Two antennas leave the tail of a small quadcopter, and one piece must hold both. Datum: centre of the deck's upper face, tail toward +y, mm.

The video antenna, 7.5 g and about 80 long, screws on an SMA bulkhead jack: thread 6.35, hexagon flange 8 across flats behind the panel, nut in front. The jack's axis passes through (2, 52, 17) and points aft, 30° above level. The pilot tightens the antenna by hand, and the jack mustn't turn with it. The receiver's whip, in a 2 mm sleeve, leaves parallel to it, 7 to the right (−x).

Available to hold on to: two round standoffs, 5 across, at (±14, 45), free from the deck up to 22, where the propeller guards begin. A capacitor, 10 across, lies along the centreline; it ends at y = 48.1 and its top is 10.7 up. The radio receiver, 10 wide and 4 high with its tape, lies on the deck in front of the right standoff; its rear edge is at y = 41, and 2 mm are free ahead of it. The holder goes in from above after the boards, and comes out again to reach them. 300 a year.

Sleeves on both standoffs need no screws and let the holder lift out. Each is 22 mm high and 8 across, with three lands 0.06 mm tight and a 0.8 mm slit that lets it spring. The right one reaches forward to y = 41, so with the receiver's rear edge there too, they would touch and leave nothing for the print's error. The receiver's designer is therefore asked to tape it 1 mm further forward, with its rear edge at y = 40. That gives 1 mm between receiver and sleeve, and keeps 1 of the 2 mm free ahead of the receiver. The sleeve keeps its full wall and height.

Between them a 4.5 mm web stands square to the antennas, so it leans 30° from upright. It stays about 2 mm clear of the capacitor. The jack's hole is 6.7 mm, to allow for printing. A hexagon recess in the inner face, 8.1 mm across flats and 1.5 deep, keys the flange, so the jack can't turn as the antenna is tightened. That leaves 3 mm of web under the nut. The whip's sleeve goes through a 2.2 mm hole, and a drop of glue keeps it there.

Web and sleeves are cut off level at 22 mm, below the guards. Printed in PETG on that face, head down, the web's lean needs no supports. Small gussets tie web and sleeves together there.

The model, in CadQuery:

```python
"""Tail holder. Two sleeves on the rear standoffs and a sloping web for the antennas; origin on the deck's centre."""

import math
import cadquery as cq

MOTOR_Y = 45
POST_X = 14  # the standoffs stand in line with the motors
CORNERS = [(1, -1), (-1, -1), (-1, 1), (1, 1)]  # front left, front right, rear right, rear left
BELLY = 2  # the craft stands on its M2 screw heads
BODY_R = 4
BOTTOM_T = 3
DECK = BELLY + BOTTOM_T
POST_D = 5
POST_L = 30
EYE_D = 8
EYE_H = 8
EYE_BORE, FLUTE_D, FLUTE_OUT, LEAD_IN = POST_D - 0.06, 4, 0.65, 0.3  # three lands between the flutes of a sleeve grip the standoff
SLIT, SLIT_ANGLE = 0.8, 35  # a sleeve springs open at its slit, and goes on with about 15 N
SLEEVE_H = POST_L - EYE_H
SMA_X, SMA_Y, SMA_Z, SMA_RISE, SMA_HOLE, TAIL_T, SMA_KEY = 2, 52, 22, 30, 6.7, 4.5, (8.1, 1.5)
WHIP_X = -5
WHIP_HOLE = 2.2
POSTS = [(a * POST_X, b * MOTOR_Y) for a, b in CORNERS]


def polar(r, angle):
    return r * math.cos(math.radians(angle)), r * math.sin(math.radians(angle))


def fluted_hole():
    """A hole with three lands, one of them toward +x."""
    return (
        cq.Sketch()
        .circle(EYE_BORE / 2)
        .push([polar(FLUTE_OUT, angle) for angle in (60, 180, 300)])
        .circle(FLUTE_D / 2)
        .reset()
    )


def sleeve_bore(high):
    """What is taken out of a sleeve that is pushed down a standoff: the fluted hole, its slit and its lead-in."""
    length = EYE_D / 2 + SLIT
    profile = (
        fluted_hole()
        .push([polar(length / 2, SLIT_ANGLE)])
        .rect(length, SLIT, angle=SLIT_ANGLE)
        .reset()
        .clean()
    )
    lead_in = cq.Solid.makeCone(POST_D / 2 + LEAD_IN, POST_D / 2 - LEAD_IN, 4 * LEAD_IN)
    return cq.Workplane("XY").placeSketch(profile).extrude(high).union(cq.Workplane(obj=lead_in))


web = cq.Plane(origin=(0, SMA_Y, SMA_Z - DECK), xDir=(1, 0, 0), normal=(0, *polar(1, SMA_RISE)))
outline = [
    (-POST_X, -9),
    (POST_X, -9),
    (POST_X, -2),
    (SMA_X + 6, 6.5),
    (WHIP_X - 3, 6.5),
    (-POST_X, -2),
    (-POST_X, -9),
]
face = (
    cq.Sketch()
    .polygon(outline)
    .vertices(">Y")
    .fillet(BODY_R)
    .reset()
    .push([(SMA_X, 0)])
    .circle(SMA_HOLE / 2, mode="s")
    .reset()
    .push([(WHIP_X, 0)])
    .circle(WHIP_HOLE / 2, mode="s")
    .reset()
)
key = (
    cq.Workplane(web)
    .workplane(offset=-TAIL_T)
    .center(SMA_X, 0)
    .polyline([polar(SMA_KEY[0] / math.sqrt(3), angle) for angle in range(30, 390, 60)])
    .close()
    .extrude(SMA_KEY[1])
)
# blunts the web's front edge
room = (
    cq.Workplane("XY")
    .box(4 * POST_X, MOTOR_Y, SLEEVE_H, centered=(True, False, False))
    .translate((0, MOTOR_Y, 0))
)
gussets = (
    cq.Workplane("XY")
    .workplane(offset=SLEEVE_H - EYE_H)
    .pushPoints([(x - math.copysign(EYE_D / 4, x), y + EYE_D / 4) for x, y in POSTS[2:]])
    .box(EYE_D / 2, EYE_D / 2, EYE_H, centered=(True, True, False))
)
sleeves = cq.Workplane("XY").pushPoints(POSTS[2:]).circle(EYE_D / 2).extrude(SLEEVE_H)
bore = sleeve_bore(SLEEVE_H).rotate((0, 0, 0), (0, 0, 1), -30).translate((*POSTS[3], 0))

holder = (
    cq.Workplane(web)
    .placeSketch(face)
    .extrude(-TAIL_T)
    .cut(key)
    .intersect(room)
    .union(gussets)
    .union(sleeves)
    .cut(bore.mirror("YZ", union=True))
)

result = holder
```
